- Joins the pointer of a pressure gauge to its shaft. To set zero, the calibrator pulls the pointer off and presses it on again at any angle, many times over the gauge's life.
- Depths are measured forward from the dial's face.
- Shaft: its front end is at 4.6 mm and 1.51 mm thick. From there it thickens rearward with a 1:20 taper.
- Pointer: aluminium, 0.5 mm thick, with a 3 mm hole in a 9 mm boss. It lies from 3.7 to 4.2 mm and must stay square to the shaft.
- The window's glass is at 6.7 mm. A puller needs at least 1 mm above the dial.
- The gauge hangs on shaking pipes, and the pointer must not slip.
- -40 to +60 °C, behind glass.
- Make 40,000 a year.

Zero can fall at any angle, which rules out a flat or a key. The hub grips by friction on the shaft's taper.

- **Bore:** a 1:20 taper, 1.5 mm at the front where the shaft has 1.51 mm. The last 0.01 / 0.05 = 0.2 mm of pressing makes it tight. The taper's half angle is 1.4 degrees, so it holds itself, yet a straight pull frees it.
- **Length:** 3.1 mm, about twice the bore, which keeps the pointer from tilting. The front is flush with the shaft's end, and 1.5 mm remains behind for the puller.
- **Flange:** the rear 2.2 mm is 5 mm across. It backs the thin pointer with a 1 mm wide shoulder, and the puller pushes on steel, not on the pointer.
- **Neck:** 3 mm through the pointer's hole, then staked out to 3.8 mm in front, so the two stay together each time they come off.

It is cold-formed from stainless 304 wire over a taper punch, so the bore needs no reaming, and 304 is ductile enough to stake. A pin of the same taper fills the bore during staking, or its front end would close in and the hub would seat too far forward.

The part in OpenSCAD (millimetres):

```openscad
// Pointer hub, drawn as staked.
// z = 0 is its front end, 4.6 mm in front of the dial's face; Z points rearward, to the dial.

$fn = 96;

PIVOT_D = 2;
SEAT_D = 3;
PLAY = 0.04;
TIGHT = 0.02;
STAKE_D = 3.8;
STAKE_H = 0.4;
POINTER_T = 0.5;
HUB_D = 5;
HUB_L = 2.2;
HUB_BORE = 1.5;
TAPER = 1 / 20;
TAPER_D = HUB_BORE + TIGHT / 2;
TAPER_L = (PIVOT_D - PLAY - TAPER_D) / TAPER;
eps = 0.01;

// Stake, pointer seat and hub, stacked along Z.
module stepped() {
    seat_z = STAKE_H;
    hub_z = seat_z + POINTER_T;
    top_z = hub_z + HUB_L;
    rotate_extrude()
        polygon([
            [0, 0],
            [STAKE_D / 2, 0],
            [STAKE_D / 2, seat_z],
            [SEAT_D / 2, seat_z],
            [SEAT_D / 2, hub_z],
            [HUB_D / 2, hub_z],
            [HUB_D / 2, top_z],
            [0, top_z]
        ]);
}

// The self-holding cone on which the pointer is set to zero.
// It runs on by eps below z = 0, at the same taper.
module pointer_taper(small_d) {
    translate([0, 0, -eps])
        cylinder(
            h = TAPER_L + eps,
            r1 = (small_d - TAPER * eps) / 2,
            r2 = (small_d + TAPER * TAPER_L) / 2
        );
}

difference() {
    stepped();
    pointer_taper(HUB_BORE);
}
```
